A slit valve's stem rises 65 mm and tilts 1.3° while a bellows keeps air out of the vacuum around it. Please design the ring that joins the bellows' lower end to the stem, permanently and leak-tight at 1e-7 mbar.

Heights are from a shoulder on the stem, 58 mm across. Above it the 316LN stem has a collar of 55 mm diameter and 4 mm height. The bellows is made of 0.1 mm stainless foil, 68 mm outside and 48 inside. Its first diaphragm starts 7 mm above the shoulder and is joined at its outer edge.

Vacuum is inside and air outside. On the ring itself this gives only about 0.1 x π/4 x (58² - 55²) = 27 N, with 58 mm as the bellows' mean diameter.

The ring travels between guides 80 mm apart and covers 72 mm apart. It must last a million cycles and bakes at 150 °C. Quantity: 400 a year.

Both joints have to be permanent and tight, so both are welds. The ring is turned from 316L, which suits the 316LN stem and stays sound beside a weld because it is low in carbon.

A 4 mm thick base with a 55.05 mm bore slips over the collar and rests on the shoulder. It ends flush with the collar's top, so the two edges melt together in one round weld.

Above the base a neck of 64 mm outside and 61 inside rises 3 mm. It holds the first diaphragm clear of that weld's bead, which would otherwise lie right under the foil. The air squeezes the neck lengthwise with about 0.1 x π/4 x (64² - 58²) = 57 N. That is only 0.2 N/mm². Its inward push gives more, 0.1 x 64 / (2 x 1.5) = 2.1 N/mm² round the wall, but that too is little for 316L, so the 1.5 mm wall is ample.

The neck ends in a lip of 68 mm diameter, the same as the bellows, and only 0.3 mm thick. A thick rim would draw the heat away from 0.1 mm foil; a thin lip melts along with it.

CAD program (CadQuery, mm):

```python
"""Moving ring."""

import cadquery as cq

COLLAR_D = 55  # the moving ring is welded on this collar's edge, away from the bending stress
BELLOWS_OD = 68
LIP_T, LIP_H, NECK_D, NECK_BORE = 0.3, 3, 64, 61  # weld lip, three diaphragms thick, and the neck that carries it
MOVING_T = 4
SLIP = 0.05

result = (
    cq.Workplane("XY")
    .circle(NECK_D / 2)
    .extrude(MOVING_T + LIP_H)
    .faces(">Z")
    .workplane()
    .circle(BELLOWS_OD / 2)
    .extrude(-LIP_T)
    .faces(">Z")
    .workplane()
    .cboreHole(COLLAR_D + SLIP, NECK_BORE, LIP_H)  # room for the weld bead under the first diaphragm
)
```
